A lifting ram carries a stop shelf low on its front and another on its rear. Each is a steel angle, 180 mm long and 12 mm thick. One leg hangs down 125 mm against the ram; the other stands out 95 mm, level, at the top. The rear shelf meets a buffer if the ram overruns its highest point, and the level leg would fold down. Two stiffeners under each shelf should prevent that.

The buffer presses down at mid-length, 61 mm out from the upright leg's inner face, with about 21 kN if the drive pushes on at its peak. Two M16 cap screws with 24 mm heads hold the upright leg, 45 mm either side of mid-length; a key must reach them from the front. The angle's inner corner may be rounded. Both shelves are alike. Eighty stiffeners a year.

Each gusset takes half of the 21 kN at 61 mm, which is 0.64 kN m at the upright leg.

The room inside the angle is 83 by 113 mm, and a triangle of 80 by 108 mm nearly fills it, with a few millimetres left at each end for the weld. Its inner corner is cut off by 12 mm to pass the angle's root, so 96 mm of depth remain there. At 12.7 mm thick that is a section modulus of 19.5 cm³ and about 33 MPa.

The two points are blunted to 10 mm, since a sharp tip would burn away in welding. The gusset is slim enough to stand near the shelf's ends, outside the screw heads, so that a key still reaches them.

It is laser cut from S235 plate, with no holes, welded into the angle and painted with it. One shape serves left, right, front and rear.

The part in OpenSCAD (millimetres):

```openscad
// Shelf gusset, drawn upside down: its foot, along X, lies under the shelf's level leg, and its root, along Y, runs down the upright leg.

$fn = 96;

T13 = 12.7;
SNIPE = 12;

// A gusset: `out` along its foot, `high` along its root, upright to `shoulder`, `top` wide at its tip.
out = 80;
high = 108;
shoulder = 10;
top = 10;
t = T13;

linear_extrude(height = t)
    polygon([
        [SNIPE, 0],
        [out, 0],
        [out, shoulder],
        [top, high],
        [0, high],
        [0, SNIPE]
    ]);
```
